- Carries the six terminals of a 380 V motor in delta, 10.2 A a phase and 17.7 A at each of the three that take the supply, inside an earthed metal box.
- Datum: centre of the underside.
- Terminals: M5 × 20 hexagon bolts as studs, heads down, 8 mm across flats and 3.5 mm high, in two rows of three at 20 mm pitch. Links 10 mm wide join the rows.
- Above the board each stud carries nuts, link, cable lug and washers, 13.4 mm in all.
- Stands on two metal bosses, 9 mm across, at 10 mm to each side of the centre on the long axis; M4 pan-head screws with spring washers, 4.3 mm high together.
- Room: 66 × 70 mm.
- Studs must not turn when nuts are tightened. Temperatures to about 100 °C.
- 3,000 a year.

Clamped studs need an insulator that doesn't creep when warm, so the board is a thermoset, BMC, compression moulded from a weighed charge.

It measures 64 × 40 × 14 mm. Each stud's head sits in a hexagon pocket from below, 8.6 mm across flats at its mouth, which keeps it from turning. The pockets are 9.5 mm deep. That leaves 4.5 mm of board to clamp, and the heads end 6 mm above the underside, away from the earthed metal. With the 13.4 mm stack on top, 17.9 of the stud's 20 mm are used.

The two fixing screws sit in recesses between the studs. Their seats are at 6 mm, so the heads end 3.7 mm below the top face and clear of the live parts.

Four ribs, 3.5 mm high, stand between the phases and lengthen the path for creeping current. Pockets and sides have draft.

The model, in FreeCAD:

```python
"""Terminal board. Six studs stand in it with their heads in hexagon pockets; its underside lies on z = 0."""

import math
import FreeCAD as App
import Part
from FreeCAD import Vector

BOARD = (64, 40, 14)
STUD_PITCH = 20
STUD_SEAT = 9.5
STUD_HOLE = 5.3
BOARD_SEAT = 6
HEXAGONS = {5: (8, 3.5, 4.7), 6: (10, 4, 5.2), 8: (13, 5.3, 6.8), 10: (16, 6.4, 8.4), 16: (24, 10, 14.8)}  # flats, head, nut
CLEARANCE = {4: 4.5, 5: 5.5, 6: 6.6, 8: 9, 10: 11}
PAN_HEADS = {2.5: (5, 2.1), 4: (8, 3.1), 5: (9.5, 3.7)}


def rounded(centres, radius, z):
    """A wire of equal arcs about the centres (x, y), counterclockwise from +x, joined by straight lines."""
    sweep = 360 / len(centres)
    arcs = [
        Part.makeCircle(radius, Vector(x, y, z), Vector(0, 0, 1), i * sweep, (i + 1) * sweep)
        for i, (x, y) in enumerate(centres)
    ]
    edges = []
    for arc, following in zip(arcs, arcs[1:] + arcs[:1]):
        start = arc.valueAt(arc.LastParameter)
        end = following.valueAt(following.FirstParameter)
        edges += [arc, Part.makeLine(start, end)]
    return Part.Wire(edges)


def hexagon(flat, z):
    """A hexagon wire from the distance between its centre and a flat, with a corner on +x."""
    corner = flat / math.cos(math.radians(30))
    points = [
        Vector(corner * math.cos(math.radians(a)), corner * math.sin(math.radians(a)), z)
        for a in range(0, 360, 60)
    ]
    return Part.makePolygon(points + points[:1])


def lean(depth, angle):
    """How far a drafted wall stands out at that depth."""
    return depth * math.tan(math.radians(angle))


def board_screw_hole():
    shank, head = CLEARANCE[4] / 2, PAN_HEADS[4][0] / 2 + 0.7
    bore = Part.makeCone(shank, shank + 0.15, BOARD_SEAT)
    recess = Part.makeCone(head, head + 0.2, BOARD[2] - BOARD_SEAT, Vector(0, 0, BOARD_SEAT))
    rim = [e for e in recess.Edges if abs(e.CenterOfMass.z - BOARD_SEAT) < 0.01]
    return bore.fuse(recess.makeFillet(0.5, rim))


long, wide, high = BOARD
x, y = long / 2 - 4, wide / 2 - 4
corners = [(x, y), (-x, y), (-x, -y), (x, -y)]
board = Part.makeLoft([rounded(corners, 4, 0), rounded(corners, 4 - lean(high, 1.5), high)], True, True)
board = board.makeFillet(1, [e for e in board.Edges if abs(e.CenterOfMass.z - high) < 0.01])

# ribs that lengthen the creepage between the phases
ends = [(0, (11 - 3) / 2), (0, -(11 - 3) / 2)]
rib = Part.makeLoft([rounded(ends, 1.5, high), rounded(ends, 1.5 - lean(3.5, 5), high + 3.5)], True, True)
ribs = [
    rib.translated(Vector(x, y, 0))
    for x in (-STUD_PITCH / 2, STUD_PITCH / 2)
    for y in (-(wide - 16) / 2, (wide - 16) / 2)
]
board = board.multiFuse(ribs).removeSplitter()

flat = HEXAGONS[5][0] / 2 + 0.3
pocket = Part.makeLoft([hexagon(flat, 0), hexagon(flat - lean(STUD_SEAT, 1.2), STUD_SEAT)], True, True)
stud_hole = Part.makeCone(STUD_HOLE / 2 + lean(high, 1.2), STUD_HOLE / 2, high)
for x in (-STUD_PITCH, 0, STUD_PITCH):
    for y in (-STUD_PITCH / 2, STUD_PITCH / 2):
        board = board.cut(pocket.translated(Vector(x, y, 0)))
        board = board.cut(stud_hole.translated(Vector(x, y, 0)))

screw_hole = board_screw_hole()
for x in (-STUD_PITCH / 2, STUD_PITCH / 2):
    board = board.cut(screw_hole.translated(Vector(x, 0, 0)))

result = board.removeSplitter()
Part.show(result)
```
